- The end of an actuator's hollow rod, to which the user's tooling is screwed.
- Datum: the rod's front face. The rod is 39.92 mm outside, with an internal M36 x 1.5 thread 14 mm deep from that face.
- A ball screw inside the rod comes within 16.4 mm of the datum.
- Tooling: M16 x 2 stud, on the rod's axis, up to 21 mm deep.
- A 36 mm spanner, up to 15 mm wide, holds the rod while the stud is tightened.
- The rod's bushing and seal are removed forward over this end, so it may not exceed the rod's diameter.
- Load: 3,340 N, push and pull.
- Exposed to dust and handling; 3,000 needed yearly.

This piece has two threads to cut, so it is turned from free-cutting 11SMnPb30 and nickel plated against rust. The stress allows that steel: 3,340 N on an M16's 157 mm² is 21 MPa.

The 20 mm head has the rod's own 39.92 mm diameter, so seal and bushing pass over it. Four flats, 36 across and 15 long, give the spanner a grip at every quarter turn. The front edge is bevelled in two steps, down to 37 mm.

Behind the head, a 14 mm spigot carries the M36 x 1.5 thread and stays 2.4 mm short of the ball screw. A 3 mm neck lets the thread run out, so the head seats squarely on the rod.

The M16 thread is 21 mm deep. Its drilled hole ends about 4 mm before the rear face, so dust cannot enter the rod there.

The model, in CadQuery:

```python
"""Rod socket. z runs to the rear from its own front face; the rod's front face, the datum, is at z = 20."""

import math
import cadquery as cq

PITCH = {2: 0.4, 2.5: 0.45, 3: 0.5, 4: 0.7, 5: 0.8, 6: 1, 8: 1.25, 16: 2}
TAP_DRILL = {2: 1.6, 2.5: 2.05, 3: 2.5, 4: 3.3, 5: 4.2, 6: 5, 8: 6.8, 16: 14}
DRILL_POINT = 140
ROD_D, ROD_PLAY = 40, 0.08
SOCKET_HEAD, SOCKET_BEVEL, SOCKET_TAPER, FLATS, FLATS_L, END_THREAD = 20, 1, 3, 36, 15, 21
SOCKET_M = 36
SOCKET_SPIGOT = 14
RELIEF_W = 3
SOCKET_NECK = SOCKET_M - 2.3


def turned(corners):
    """A half section's corners (diameter, z), revolved about z."""
    points = [(d / 2, z) for d, z in corners]
    return cq.Workplane("XZ").polyline(points).close().revolve(360, (0, 0, 0), (0, 1, 0))


def point_of(drill):
    return drill / 2 / math.tan(math.radians(DRILL_POINT / 2))


def blind(d, deep, drill, drilled):
    """A hole toward -z, finished to d over its depth, that ends in the drill's point."""
    return turned([(0, 0), (d, 0), (d, -deep), (drill, -deep), (drill, -drilled), (0, -drilled - point_of(drill))])


def tapped(m, deep):
    return blind(m, deep, TAP_DRILL[m], deep + 3 * PITCH[m])


ROD_FIT = ROD_D - ROD_PLAY
SOCKET_L = SOCKET_HEAD + SOCKET_SPIGOT
SOCKET = [(0, 0), (ROD_D - 3, 0), (ROD_D - 1, SOCKET_BEVEL), (ROD_FIT, SOCKET_TAPER),
          (ROD_FIT, SOCKET_HEAD - 0.3), (ROD_FIT - 2 * 0.3, SOCKET_HEAD), (SOCKET_NECK, SOCKET_HEAD),
          (SOCKET_NECK, SOCKET_HEAD + RELIEF_W), (SOCKET_M, SOCKET_HEAD + RELIEF_W),
          (SOCKET_M, SOCKET_L - 1), (SOCKET_M - 2 * 1, SOCKET_L), (0, SOCKET_L)]

socket = turned(SOCKET).cut(tapped(16, END_THREAD).rotate((0, 0, 0), (1, 0, 0), 180))

flat = (
    cq.Workplane("XZ")
    .polyline([(FLATS / 2, 0), (FLATS / 2 + 3, 0), (FLATS / 2 + 3, FLATS_L + 3), (FLATS / 2, FLATS_L)])
    .close()
    .extrude(ROD_D / 2, both=True)
)
for angle in (0, 90, 180, 270):
    socket = socket.cut(flat.rotate((0, 0, 0), (0, 0, 1), angle))

result = socket
```
